- Wrist fork of a 20 kg arm: holds the tilting hand between two cheeks. Datum: wrist centre; x forward, y along the tilt axis.
- Forearm: face x −237, bore Ø62, six M6 on Ø84, 5 mm pin at radius 41 below.
- Hand: 88 wide, swings ±115°, reaching back to x −92 between the cheeks.
- Tilt reducer: face y 62, spigot Ø86, 8 M5 on Ø96 from 22.5°.
- Motor at x −160 on a sliding plate: face y 80, M5 at x −166 and −135, z ±40.5. Body 60 square, reaching y −38. Belt to the reducer; tensioning block, M4 at (−103, ±11), face y 62.
- Hollow pivot opposite: Ø54, face y −58, 4 M4 on Ø66 at 45°. Cables pass it; clip M4 at (−78, 13).
- Covers close both sides at y 90 and −72.
- Tilt zero: a 6 mm pin passes the cable cheek at (54, 0) into the hand; in use a rubber plug shuts the hole.
- Spare pad on top for add-ons: face z 71, two M5 at x −148, y ±24.
- Tilt torque 178 N m peak; IP54. Mass here loads the whole arm. 600 a year.

Belt on one side, cables on the other and a motor between them: I cast this as one hollow A356 body, in sand, lying flat round a single core. Both cheeks share one outline, 75 mm radius at the wrist and 64 mm at the motor, so one cover shape fits both sides.

The slot is 92 mm wide, 2 mm more than the hand on each side, and its root at x −105 stays 13 mm behind the swinging hand. The belt cheek is 44 mm thick and hollowed from outside, which leaves a rim for the cover and a wall for the reducer. The cable cheek needs only 26 mm.

The motor lies across the root in a pocket of its own. Two ledges at y 80 carry its plate and leave it free to slide. Behind it a Ø98 neck with a Ø50 cable bore meets the forearm; a 3 mm spigot centres the joint. Six M4 threads in each rim hold the covers.

The model, in CadQuery:

```python
"""Fork."""

import math
import cadquery as cq

FOREARM = 825
DRAFT, LEAD_IN = 1.2, 0.5
PITCH = {3: 0.5, 4: 0.7, 5: 0.8, 6: 1, 8: 1.25, 10: 1.5, 12: 1.75, 14: 2, 16: 2}
CENTRE = [(0, 0)]
DOWELS = {5: 12, 10: 16}  # diameter and length; half of each stands in either piece


def circle_of(count, diameter, first=0):
    return [polar(diameter / 2, first + 360 * k / count) for k in range(count)]


def polar(radius, angle, centre=(0, 0)):
    return centre[0] + radius * math.cos(math.radians(angle)), centre[1] + radius * math.sin(math.radians(angle))


def grid(us, vs):
    return [(u, v) for u in us for v in vs]


def oblong(u0, u1, v0, v1, r):
    """An outline is a band laid anticlockwise round circles (u, v, r); this one is a rectangle with round corners."""
    return [(u0 + r, v0 + r, r), (u1 - r, v0 + r, r), (u1 - r, v1 - r, r), (u0 + r, v1 - r, r)]


def dowel_holes(d, axis, points, face, way):
    return "ream", d, axis, points, face, face + way * (DOWELS[d] / 2 + 0.5)


UNDERSIDE = 270
NECK = 588
NECK_SCREWS = circle_of(6, 84)
NECK_DOWEL = [polar(41, UNDERSIDE)]
J5_MOTOR_AT, NECK_SPIGOT = (-160, 0), (61.95, 3)
CHEEK, CHEEK_RIM = [(0, 0, 75), (*J5_MOTOR_AT, 64)], 11
CABLE_FACE, CABLE_FLOOR, BELT_FLOOR, BELT_FACE, FORK_GAP, FORK_ROOT = -72, -58, 62, 90, 46, -105
J5_ZERO, ZERO_PIN = [(54, 0)], 6  # a pin passes the cable cheek into the hand when the tilt stands at zero
WRIST_COVER_SCREWS = [*(polar(69, a) for a in (-90, 0, 90)), *(polar(58, a, J5_MOTOR_AT) for a in (90, 180, 270))]
J5_CASE_SCREWS = circle_of(8, 96, 22.5)
STUB_SCREWS = circle_of(4, 66, 45)
LEDGE = 80
MOTOR_PLATE_SCREWS = grid((-6, 25), (-40.5, 40.5))
JACK_AT = -103
JACK_SCREWS = [(0, -11), (0, 11)]
FORK_CLIP = (-78, 13)
BELT_SIDE_PADS = [((0, 0), 110), *(((JACK_AT, v), 18) for _, v in JACK_SCREWS)]
CABLE_SIDE_PADS = [((0, 0), 80), (FORK_CLIP, 18)]
FORK_PAD, FORK_PAD_TOP = [(-148, -24), (-148, 24)], 71
NOSE_PAD, NOSE_PAD_HALF = oblong(66, 78, 49, 60, 3), 13  # on the tip of the thick cheek
# kind, diameter, axis, points, start, end
FORK_CUTS = [
    ("seat", 86, "y", CENTRE, BELT_FLOOR, FORK_GAP - 1),
    ("tap", 5, "y", J5_CASE_SCREWS, BELT_FLOOR, BELT_FLOOR - 10),
    ("tap", 5, "y", [(J5_MOTOR_AT[0] + u, v) for u, v in MOTOR_PLATE_SCREWS], LEDGE, LEDGE - 13),
    ("tap", 4, "y", [(JACK_AT, v) for _, v in JACK_SCREWS], BELT_FLOOR, BELT_FLOOR - 9),
    ("tap", 4, "y", WRIST_COVER_SCREWS, BELT_FACE, BELT_FACE - 10),
    ("seat", 54, "y", CENTRE, CABLE_FLOOR, 1 - FORK_GAP),
    ("thread", 4, "y", STUB_SCREWS + [FORK_CLIP], CABLE_FLOOR, -FORK_GAP),
    ("tap", 4, "y", WRIST_COVER_SCREWS, CABLE_FACE, CABLE_FACE + 10),
    ("ream", ZERO_PIN, "y", J5_ZERO, CABLE_FLOOR, 1 - FORK_GAP),
    ("tap", 6, "x", NECK_SCREWS, NECK - FOREARM, NECK - FOREARM + 16),
    dowel_holes(5, "x", NECK_DOWEL, NECK - FOREARM, 1),
    ("tap", 5, "z", FORK_PAD, FORK_PAD_TOP, FORK_PAD_TOP - 9)]
# the workplane across each axis, and whether its normal runs along the axis or against it
AXES = {"x": ("YZ", 1), "y": ("XZ", -1), "z": ("XY", 1)}


def across(axis, w):
    """A workplane across the axis, at w along it."""
    plane, side = AXES[axis]
    return cq.Workplane(plane).workplane(offset=side * w)


def rod(axis, d, start, end, at=(0, 0)):
    return (
        across(axis, start)
        .transformed(rotate=(0, 0, -90), offset=(at[0], at[1], 0))
        .circle(d / 2)
        .extrude(AXES[axis][1] * (end - start))
    )


def arcs(circles, grow=0):
    """For each circle of an outline: where the band meets it, its middle, and where it leaves."""
    normals = []
    for (u, v, r), (p, q, s) in zip(circles, circles[1:] + circles[:1]):
        normals.append(math.degrees(math.atan2(q - v, p - u) - math.acos((r - s) / math.hypot(p - u, q - v))))
    out = []
    for k, (u, v, r) in enumerate(circles):
        sweep = (normals[k] - normals[k - 1]) % 360 - (360 if r < 0 else 0)
        out.append([polar(r + grow, normals[k - 1] + f * sweep, (u, v)) for f in (0, 0.5, 1)])
    return out


def band(axis, circles, w, grow=0):
    bends = arcs(circles, grow)
    outline = across(axis, w).moveTo(*bends[0][0])
    for (_, m, b), following in zip(bends, bends[1:] + bends[:1]):
        outline = outline.threePointArc(m, b).lineTo(*following[0])
    return outline.close()


def slab(axis, circles, start, end, draft=0, edge=0, grow=0):
    """An outline drawn from start to end, narrowing by the draft, with the edge at its end rounded."""
    if draft:
        narrowed = grow - abs(end - start) * math.tan(math.radians(draft))
        wires = [band(axis, circles, start, grow).val(), band(axis, circles, end, narrowed).val()]
        body = cq.Workplane(obj=cq.Solid.makeLoft(wires, True))
    else:
        body = band(axis, circles, start, grow).extrude(AXES[axis][1] * (end - start))
    if edge:
        body = body.faces((">" if end > start else "<") + axis.upper()).edges().fillet(edge)
    return body


def pillow(axis, circles, start, parting, end, draft=DRAFT, edge=0):
    """A slab with draft both ways from a parting."""
    return slab(axis, circles, parting, start, draft, edge).union(slab(axis, circles, parting, end, draft, edge))


def pilot_drill(kind, d):
    """Diameter of the drill before a tap or reamer, and how far its full diameter goes past the end."""
    return (d - 0.2, 1.5) if kind == "ream" else (round(d - PITCH[d] + 0.001, 1), 2.5 * PITCH[d])


def holes(kind, d, axis, points, start, end):
    """A profile of (radius, place along the axis), revolved and set at each point."""
    way, r = math.copysign(1, end - start), d / 2
    profile = [(r + LEAD_IN, start), (r, start + way * LEAD_IN)] if kind == "seat" else [(r, start)]
    profile, tip = [(0, start), *profile, (r, end)], end
    if kind in ("tap", "ream"):
        drill, more = pilot_drill(kind, d)
        profile += [(drill / 2, end), (drill / 2, end + way * more)]
        tip += way * (more + drill / 2 * math.tan(math.radians(20)))
    profile.append((0, tip))

    plane, side = AXES[axis]
    tool = (
        cq.Workplane("YZ")
        .polyline([(-radius, side * w) for radius, w in profile])
        .close()
        .revolve(360, (0, 0, 0), (0, 1, 0))
        .val()
    )
    return cq.Workplane(plane).pushPoints(points).eachpoint(lambda loc: tool.moved(loc), useLocalCoordinates=True)


neck = NECK - FOREARM
motor_x = J5_MOTOR_AT[0]

# Two bodies of a casting, with a fillet along their seam
skin = (
    slab("y", CHEEK, CABLE_FACE, BELT_FACE)
    .union(rod("x", 98, neck, -170))
    .edges(cq.selectors.BoxSelector((-230, -60, -60), (-180, 60, 60), boundingbox=True))
    .fillet(5)
)
skin = skin.union(rod("x", NECK_SPIGOT[0], neck - NECK_SPIGOT[1], neck + 1))

(x, y), _ = FORK_PAD
bone = [(x, y, 13), (x + 37, 0, -30), (x, -y, 13), (x - 37, 0, -30)]
skin = skin.union(slab("z", bone, 58, FORK_PAD_TOP, draft=5))

# The gap between the cheeks, its mouth rounded all the way along the outline
skin = skin.cut(pillow("z", oblong(FORK_ROOT, 120, -FORK_GAP, FORK_GAP, 6), -90, 0, 90, -DRAFT))
skin = (
    skin.edges()
    .filter(lambda e: abs(e.Center().y) < FORK_GAP + 3 and e.Center().x > FORK_ROOT - 4 and abs(e.Center().z) > 40)
    .fillet(3)
)
skin = skin.union(pillow("z", NOSE_PAD, -NOSE_PAD_HALF, 0, NOSE_PAD_HALF, edge=2))

# The room inside: belt side, cable side, motor and neck
belt_room = slab("y", CHEEK, BELT_FLOOR - 1.5, BELT_FACE + 10, grow=-CHEEK_RIM)
for v0, v1 in ((-70, -34), (34, 70)):
    belt_room = belt_room.cut(slab("y", oblong(motor_x - 50, motor_x + 36, v0, v1, 6), BELT_FLOOR - 3, LEDGE))
for at, d in BELT_SIDE_PADS:
    belt_room = belt_room.cut(rod("y", d, BELT_FLOOR - 3, BELT_FLOOR, at))

cable_room = slab("y", CHEEK, CABLE_FLOOR + 1.5, CABLE_FACE - 10, grow=-CHEEK_RIM)
for at, d in CABLE_SIDE_PADS:
    cable_room = cable_room.cut(rod("y", d, CABLE_FLOOR + 3, CABLE_FLOOR, at))

motor_room = [(motor_x, 0, 52), (motor_x + 35, -44, 10), (motor_x + 35, 44, 10)]
room = (
    cable_room
    .union(slab("y", motor_room, CABLE_FLOOR - 5, 52, edge=6))
    .union(belt_room)
    .union(slab("y", oblong(motor_x - 36, motor_x + 44, -33, 33, 6), 40, BELT_FLOOR + 5))
    .union(rod("x", 50, neck - 35, motor_x))
)

fork = skin.cut(room)
for cut in FORK_CUTS:
    fork = fork.cut(holes(*cut))

result = fork
```
